- Each blade of a mower's cutting disc swings on one of these, and must fold back freely when it hits something.
- Blade: 0.6 mm thick, with a 6.3 mm hole.
- Disc: a flat pad facing down, with an M4 threaded insert flush in it, 8 mm long and open at the top. There are 15 mm free above the pad.
- Nothing may hang more than 5 mm below the pad, or it meets the guard's rim level.
- At 2,800 rpm the blade pulls outward with about 17 N. Strikes on stones come on top.
- The owner undoes it from below with a common key, after months in wet grass.
- 60,000 a year.

At 60,000 a year a screw should be headed from wire, not turned. I choose boron steel 23MnB4, hardened after forming so that the blade doesn't wear a groove in it, with a zinc-flake coat against wet grass.

The blade turns on a plain shoulder, 6 mm in its 6.3 mm hole. The shoulder is 1.4 mm long, so a 0.6 mm blade keeps 0.8 mm of play and some grass won't jam it. The screw tightens on the shoulder, never on the blade.

For that, the shoulder must reach the insert. The M4 thread therefore runs out into a relief, 3.2 mm thick and 1.1 mm long. About 7 mm of thread holds in the insert.

That thread also needs a lock. With only about 1 mm of screw stretched between shoulder and insert, a little settling frees a plain one, and strikes can then shake it out and throw the blade. So I give the thread a nylon locking patch, from 3 to 8 mm above the shoulder, where it sits in the insert. It is put on after the zinc-flake coat. A hex key still undoes it, but the patch wears each time, so new blades must come with new screws.

The head is 10 mm wide, to keep the blade on, and 2.6 mm high. With the shoulder it hangs 4 mm below the pad. It takes a 3 mm hex key, and its edge is bevelled.

CAD program (build123d, mm):

```python
"""Blade screw. The shoulder's end is z = 0; the thread points up."""

import math
from build123d import *

DRAFT = 1.5
SHOULDER_D = 6
SHOULDER_L = 1.4
BLADE_SCREW_HEAD = (10, 2.6)
BLADE_SCREW_L = 10  # a nylon locking patch, undrawn, lies on the thread from z = 3 to 8
RELIEF_D, RELIEF_L = 3.2, 1.1  # the thread runs out into it, so that the shoulder seats on the insert


def polar(r, angle, centre=(0, 0)):
    return centre[0] + r * math.cos(math.radians(angle)), centre[1] + r * math.sin(math.radians(angle))


def lean(height, angle=DRAFT):
    return height * math.tan(math.radians(angle))


def outline(corners, grow=0.0, z=0.0, plane=Plane.XY):
    """A wire through corners (u, v, radius), moved outward by grow, at height z over the plane."""
    spots = [Vector(c[0], c[1], z) for c in corners]
    hand = math.copysign(1, sum(a.X * b.Y - b.X * a.Y for a, b in zip(spots, spots[1:] + spots[:1])))
    turns = []
    for k, p in enumerate(spots):
        a, b = (p - spots[k - 1]).normalized(), (spots[(k + 1) % len(spots)] - p).normalized()
        p += Vector(a.Y + b.Y, -a.X - b.X) * (hand * grow / (1 + a.dot(b)))
        r = corners[k][2] if len(corners[k]) > 2 else 0
        r = r and max(r + grow * hand * math.copysign(1, a.cross(b).Z), 0.4)
        half = math.acos(max(-1, min(1, a.dot(b)))) / 2
        turns.append((p - a * r * math.tan(half), r and p + (b - a).normalized() * r * (1 / math.cos(half) - 1), p + b * r * math.tan(half)))
    edges = []
    for turn, following in zip(turns, turns[1:] + turns[:1]):
        edges += [Edge.make_three_point_arc(*turn)] if isinstance(turn[1], Vector) else []
        edges.append(Edge.make_line(turn[2], following[0]))
    return Wire(edges).transform_shape(plane.reverse_transform)


def prism(corners, z0, z1, draft=0.0, grow=0.0, plane=Plane.XY):
    """The outline carried from z0 to z1; it narrows on its way by the draft."""
    if not draft:
        return Solid.extrude(Face(outline(corners, grow, z0, plane)), plane.z_dir * (z1 - z0))
    return stack(corners, [(z0, grow), (z1, grow - lean(abs(z1 - z0), draft))], plane)


def stack(corners, levels, plane=Plane.XY):
    """The outline lofted straight through levels (height, grown by)."""
    return Solid.make_loft([outline(corners, grow, z, plane) for z, grow in levels], ruled=True)


def hexagon(flats):
    return [polar(flats / math.sqrt(3), 60 * k) for k in range(6)]


(d, h), z, neck = BLADE_SCREW_HEAD, -SHOULDER_L, RELIEF_D / 2
with BuildPart() as screw:
    with BuildSketch(Plane.XZ):
        Polygon((0, z - h), (d / 2 - 1, z - h), (d / 2, z - h + 1), (d / 2, z), (SHOULDER_D / 2, z), (SHOULDER_D / 2, 0), (neck, 0), (neck, RELIEF_L), (2, RELIEF_L),
                (2, BLADE_SCREW_L - 0.5), (1.55, BLADE_SCREW_L), (0, BLADE_SCREW_L), align=None)
    revolve(axis=Axis.Z)
    add(prism(hexagon(3), z - h, z - h + 2), mode=Mode.SUBTRACT)

result = screw.part
```
